When the robot backs into its dock, this nozzle must enter its water valve and seal without any latch. Take the rear face of the dock wall's sleeve as zero, with the robot in front.

The sleeve's hole is 9.4 mm in diameter and about 6 mm long. The valve's throat is 5.4 mm in diameter and runs from 32 to 38 mm in front of zero. Its funnel opens to 10.6 mm at about 28.5 mm. On the way the nozzle passes a 15 mm hole in the robot's shell, about 22 mm in front. The robot stands tilted 6° to the nozzle's axis. Behind the wall, a hose connector plugs in with a nipple 10 mm long, 5.5 mm across its stem and 6.3 mm across its barb.

The nozzle is pushed at each docking, pulled at each departure, and always wet. We need 60,000 a year.

A 6° tilt and no latch call for a soft tip that bends into line and seals by its own squeeze. Pressed silicone does both and stands constant water.

The tip is 6.0 to 6.2 mm across in the 5.4 mm throat, with a tapered lead, and ends 37 mm in front of the seat. Behind it a cone widens to 10 mm, which leaves the tip flexible and the root stiff.

The 10 mm body is squeezed by 0.6 mm in the sleeve. A 14 mm flange behind the wall takes the pull when the robot leaves. The docking push is held by the squeezed body alone, so the tip's entry force must stay low; that needs a test.

The rear socket is 5 mm in bore and 10 mm deep, and stretches over the 5.5 mm stem and the 6.3 mm barb. The water way narrows from 3.4 to 2.8 mm, so the core draws out rearward.

The model, in CadQuery:

```python
"""Refill nozzle. Its flange seats on z = 0, the rear face of the sleeve; the robot is toward -z. The tip finds the funnel of the robot's refill valve, and seals in its throat."""

import cadquery as cq

THROAT_D = 5.4
BARB_L = 10
NOZZLE_L = 12  # behind its seat

throat = -33.5  # on the valve's axis, 1.5 mm inside the mouth of its throat
nozzle = (
    cq.Workplane("XZ")
    .polyline([
        (1.4, throat - 3.5), (2.2, throat - 3.5), (THROAT_D / 2 + 0.3, throat - 1.5), (THROAT_D / 2 + 0.4, throat + 2),
        (5, -14), (5, 0), (7, 0), (7, 2), (4.6, 2), (4.4, NOZZLE_L),
        (2.5, NOZZLE_L), (2.5, NOZZLE_L - BARB_L), (1.7, NOZZLE_L - BARB_L - 1),
    ])
    .close()
    .revolve(360, (0, 0), (0, 1))
)

result = nozzle
```
